A serving robot's advert screen seems to be held by two small "hands", one at each side edge, each with a touch key that guests press. This is the front half of a hand; a back half meets it in a joint plane. From that plane the screen housing's front lies 15 mm ahead, and the picture begins 35 mm inside the housing's edge. Two ears stand out from the edge, their front faces 9 mm ahead of the plane and their holes 6.5 mm beyond the edge, 22 mm above and below the key. Screws of 2.9 mm come through them from behind and reach 16 mm ahead of the plane. The key's axis lies in the joint plane, square to the edge; it is 30 mm across, with a 32 mm flange 11 to 13.5 mm beyond the edge, and its back rests on the edge. Moulds have to open straight. We build 4,000 a year.

The hand is split through the key's axis, so each half has half of the 30.2 mm hole in its rim and the mould needs no slide. The flange is wider than the hole and is trapped when the halves close; a guest's push goes through the key's back into the housing's edge.

This half is a rounded ABS cup with a 2.5 mm wall, about 49 mm wide, 81 high and 30 deep. It reaches 31 mm over the housing, just short of the picture. Its inner side is cut back to clear the housing's front by 0.3 mm and its edge by 0.2 mm, so it clasps the screen without pressing on it.

Two 5.8 mm bosses, cored for 2.9 mm screws, come down onto the ears' front faces. The screws pull the whole stack together from behind, so the face that guests see has none.

The part in FreeCAD (millimetres):

```python
"""Hand front. The joint plane is z = 0, with z toward the guest; x runs outward along the key's axis, and the housing's edge is at x = 7."""

import math
import FreeCAD as App
import Part
from FreeCAD import Vector

THIN_WALL = 2.5
DRAFT = math.tan(math.radians(1.5))
BOSS_DRAFT, PIN_DRAFT = math.tan(math.radians(0.8)), math.tan(math.radians(0.55))
PILOT = {2.2: 1.7, 2.9: 2.3, 3.5: 2.8, 4.2: 3.3}
X, Y, Z = Vector(1, 0, 0), Vector(0, 1, 0), Vector(0, 0, 1)
SIDES = FRONT, REAR = -1, 1
DISPLAY = (183, 327)
DISPLAY_T = 27
TUB_T = 21
HAND, HAND_AT, HAND_FULLNESS, HAND_SCREW, BUTTON_D = (26, 41, 30), (176, 144, 12), 2.6, (13.5, 22), 30


def steps(first, last, count):
    return [first + (last - first) * k / count for k in range(count + 1)]


def bow(half, tip, fullness, z, count=24):
    """Half an oval from (half, 0) over (0, tip) to (-half, 0). Fullness 2 is an ellipse, 8 nearly square."""
    points = []
    for turn in steps(0, math.pi, count):
        c, s = math.cos(turn), abs(math.sin(turn))
        r = (abs(c) ** fullness + s ** fullness) ** (-1 / fullness)
        points.append(Vector(half * c * r, tip * s * r, z))
    return points


def oval(size, fullness, z=0.0):
    """A full oval of these half sizes."""
    a, b = size
    edges = []
    for run in (bow(a, b, fullness, z), bow(a, -b, fullness, z)[::-1]):
        curve = Part.BSplineCurve()
        curve.interpolate(Points=run, Parameters=[float(k) for k in range(len(run))])
        edges.append(curve.toShape())
    return Part.Wire(edges)


def pillow(outline, base, depth, run, fullness=2.0):
    """A body that rises from outline(inset, z) at base by depth, and rounds over until it is run further in."""
    rings = []
    for turn in steps(0, math.radians(84), 16):
        r = (math.cos(turn) ** fullness + math.sin(turn) ** fullness) ** (-1 / fullness)
        rings.append((r * math.cos(turn), r * math.sin(turn)))
    lean, top = DRAFT * abs(depth), rings[-1][1]
    wires = [outline((run - lean) * (1 - u) + lean * v / top, base + depth * v / top) for u, v in rings]
    return Part.makeLoft(wires, True, False, False, 8)


def boss(at, way, d, length):
    """A round body from at along way, that widens on its way."""
    return Part.makeCone(d / 2, d / 2 + BOSS_DRAFT * length, length, at, way)


def pilot(at, way, screw, depth):
    """The cored hole for a thread-forming screw."""
    r, length = PILOT[screw] / 2, depth + 1
    return Part.makeCone(r, r - PIN_DRAFT * length, length, at - way, way)


def screw_boss(at, way, screw, length):
    """A boss, cored to the wall."""
    return boss(at, way, 2 * screw, length).cut(pilot(at, way, screw, length))


def hand_body(inset):
    """The front half of a right hand, about its middle."""
    def outline(less, z):
        shrink = 1 - less / HAND[0]
        return oval(((HAND[0] - inset) * shrink, (HAND[1] - inset) * shrink), HAND_FULLNESS, z=z)

    return pillow(outline, -inset / 5, HAND[2] - inset * 0.8, HAND[0] - 3.5, HAND_FULLNESS)


def hand_cuts():
    """Where a hand clasps the display's edge, and the hole for its button."""
    edge, back, front = DISPLAY[0] - HAND_AT[0] + 0.2, -HAND_AT[2] - 0.3, DISPLAY_T - HAND_AT[2] + 0.3
    profile = [(-40, back), (edge, back), (edge + 0.3, 0), (edge, front), (-40, front), (-40, back)]
    slot = Part.Face(Part.makePolygon([Vector(x, -60, z) for x, z in profile])).extrude(Y * 120)
    return [slot, Part.makeCylinder((BUTTON_D + 0.2) / 2, 20, Vector(32, 0, 0), -X)]


EAR_Z = (TUB_T - THIN_WALL - HAND_AT[2], TUB_T - HAND_AT[2])
HAND_POSTS = [(HAND_SCREW[0], v * HAND_SCREW[1]) for v in SIDES]

skin = hand_body(0)

room = hand_body(THIN_WALL).multiFuse(hand_cuts())
for p in HAND_POSTS:
    room = room.cut(screw_boss(Vector(*p, EAR_Z[1]), Z, 2.9, 22))

result = skin.cut(room)
Part.show(result)
```
